Each of the eight air channels in a pipette's pump block ends in a hole 0.65 mm across and 5 mm long, and a soft PVC hose with a 0.5 mm bore has to be joined to it, airtight at a few kPa. The hose is pushed on by hand over 5 mm and pulled off again when the block goes to the autoclave at 121 °C. Air trapped in the joint adds to the dose error, so it should hold under 2 µl, the same in every channel. Sample vapour passes through. With eight to a pipette, that makes 24,000 a year.

A joint this small is best left to stock needle tube: 316 stainless, 0.6 mm outside and 0.4 inside, sawn to 10 mm and polished. It stands vapour and steam, and no machining is needed beyond the cut.

Half the length sits in the block and half stands out for the hose. In the 0.65 mm hole there is 0.025 mm all round, a thin gap for the adhesive that holds and seals it. The hose stretches from 0.5 to 0.6 mm, which is 20%, and seals by its own grip, so no clamp is needed and it can be pulled off.

The 0.4 mm bore holds 0.126 x 10 = 1.3 µl, and equal lengths keep the channels alike. There is no barb. The ends must be free of burrs, because a sharp edge would cut the hose each time it goes on.

CAD program (OpenSCAD, mm):

```openscad
// Nipple.

$fn = 96;

needle_d = 0.6;  // outside of the stock needle tube
needle_bore = 0.4;
spigot_h = 5;
cylinder_length = 39;
bore_deep = 34;

z0 = -spigot_h;
z1 = cylinder_length - bore_deep;

// A round piece from its half section (diameter, z).
module turned(profile) {
    rotate_extrude()
        polygon([for (p = profile) [p[0] / 2, p[1]]]);
}

turned([[needle_bore, z0], [needle_d, z0], [needle_d, z1], [needle_bore, z1]]);
```
